Part of a small fan's outer rotor: it backs the ring magnet, closes the magnetic path between its poles, and passes the motor's torque to a plastic hub.

- Magnet: four poles, 26.8 mm outside, 24 mm inside, 7 mm high, glued in from the open side. It needs a positive stop.
- The hub is moulded over this part and over a 2.97 mm shaft on the same axis. The plastic must reach the shaft from above and form a boss round it, with at least 1.5 mm of wall, that runs down inside the rotor.
- Room inside the hub: 28 mm across, 8.5 mm high.
- Torque: 10 mNm at most, up to 3,000 rpm.
- Warm, sometimes damp air.
- Yearly need: 200,000.

The magnetic path calls for soft iron or low-carbon steel, and the shape is a shallow cup, so it is drawn from 0.5 mm DC01 strip and zinc plated against rust. The blank is about 41 mm for a 27.5 mm mean diameter, a ratio of 1.5, which one draw manages.

The cup is 28 mm across and 8.5 mm high. Its 27 mm bore leaves 0.1 mm all round the magnet for glue. The inside corner has a 1 mm radius, two sheet thicknesses, which is kind to the draw and also stops the magnet 0.56 mm short of the floor.

A 6.4 mm centre hole lets the hub's plastic run through and close round the shaft with 1.7 mm of wall. Three 2 mm holes at 6 mm radius fill with plastic and key the cup against turning: 10 mNm shared by three is about 0.6 N each. All four are pierced after drawing, so they stay round.

CAD program (CadQuery, mm):

```python
"""Yoke."""

import cadquery as cq

HUB_R = 15.5
HUB_H = 10
HUB_WALL = 1.5
YOKE_T, YOKE_BEND, YOKE_KEY, YOKE_KEY_R, HUB_BOSS = 0.5, 1, 2, 6, 6.4
YOKE_R, YOKE_H = HUB_R - HUB_WALL, HUB_H - HUB_WALL


def cup(radius, height, corner):
    return cq.Workplane("XY").circle(radius).extrude(height).faces(">Z").edges().fillet(corner)


result = (
    cup(YOKE_R, YOKE_H, YOKE_BEND + YOKE_T)
    .cut(cup(YOKE_R - YOKE_T, YOKE_H - YOKE_T, YOKE_BEND))
    .faces(">Z")
    .workplane(origin=(0, 0, 0))
    .hole(HUB_BOSS)
    .polarArray(YOKE_KEY_R, 0, 360, 3)
    .hole(YOKE_KEY)
)
```
